We need the small wheel that takes drive off a coreless motor in a tiny actuator. Measure from the front face of the motor can. The shaft is 0.8 mm, stands out 3.6 mm, and has eight fine ridges, 0.04 mm proud, from 1.05 to 2.55 mm. The wheel it drives lies between 1.4 and 2.25 mm, on centres of 5.17 mm: 30 teeth, module 0.22, 20°, profile shift +0.25, addendum 1.1 and dedendum 1.35 modules before the shift. The reduction must be 1.875. A fixed wall ends 0.45 mm from the can.

The motor reaches 50,000 rpm free and 0.65 mN·m stalled, and reverses constantly. It works from -10 to 45 °C, with little or no grease on the teeth, and should be quiet. Quantity: 50,000 a year.

A reduction of 1.875 from 30 teeth means 16 here. With a shift of 0.25 the flanks are not undercut and the tip diameter comes to 4.11 mm, which leaves 0.055 mm to the other wheel's root.

Stalled, the tooth force is 0.65 / 1.76 = 0.37 N. Over the 0.85 mm of shared face that is about 6 MPa at the root, so moulded PA6 is strong enough, and it runs quietly without oil.

I make it 1.9 mm wide, from 0.85 to 2.75 mm off the can. That covers the shaft's ridges with 0.2 mm to spare at each end, and overlaps the driven wheel by at least 0.5 mm on both sides, so its position along the shaft is not critical. The bore is 0.79 mm, a press fit that the ridges key, with a countersink on the motor side to start it straight.

The model, in build123d:

```python
"""Pinion. Origin: on the shaft's axis, at the end away from the motor, 2.75 mm off the can; +Z runs towards the can."""

from math import acos, cos, pi, radians, sin, tan
from build123d import *

MODULE, PRESSURE_ANGLE, SHIFT, BACKLASH = 0.22, 20, 0.25, 0.04
PINION_TEETH = 16
ADDENDUM, DEDENDUM = 1.1, 1.35  # in modules: long teeth stay in mesh on moulded centres
PINION_W = 1.9
LEAD_IN = 0.15
PRESS = 0.01
SHAFT_D = 0.8


def gear_section(teeth, turn=0):
    """Involute teeth; unturned, one points along +X."""
    pitch_r, alpha = MODULE * teeth / 2, radians(PRESSURE_ANGLE)
    base_r, tip_r, root_r = pitch_r * cos(alpha), pitch_r + MODULE * (ADDENDUM + SHIFT), pitch_r - MODULE * (DEDENDUM - SHIFT)
    thickness = MODULE * (pi / 2 + 2 * SHIFT * tan(alpha)) - BACKLASH / 2

    def flank(r, side, k):
        roll = acos(min(base_r / r, 1))
        angle = radians(turn) + 2 * pi * k / teeth + side * (thickness / (2 * pitch_r) + tan(alpha) - alpha - tan(roll) + roll)
        return r * cos(angle), r * sin(angle)

    radii = (root_r, (root_r + tip_r) / 2, tip_r)
    with BuildSketch() as section:
        with BuildLine():
            for k in range(teeth):
                ThreePointArc([flank(r, -1, k) for r in radii])
                RadiusArc(flank(tip_r, -1, k), flank(tip_r, 1, k), -tip_r)
                ThreePointArc([flank(r, 1, k) for r in reversed(radii)])
                RadiusArc(flank(root_r, 1, k), flank(root_r, -1, k + 1), -root_r)
        make_face()
        fillet([v for v in section.vertices() if Vector(v).length < root_r + MODULE / 10], MODULE / 4)
    return section.sketch


with BuildPart() as pinion:
    extrude(gear_section(PINION_TEETH, 180 / PINION_TEETH), amount=PINION_W)
    with Locations((0, 0, PINION_W)):
        CounterSinkHole((SHAFT_D - PRESS) / 2, (SHAFT_D - PRESS) / 2 + LEAD_IN, counter_sink_angle=60)

result = pinion.part
```
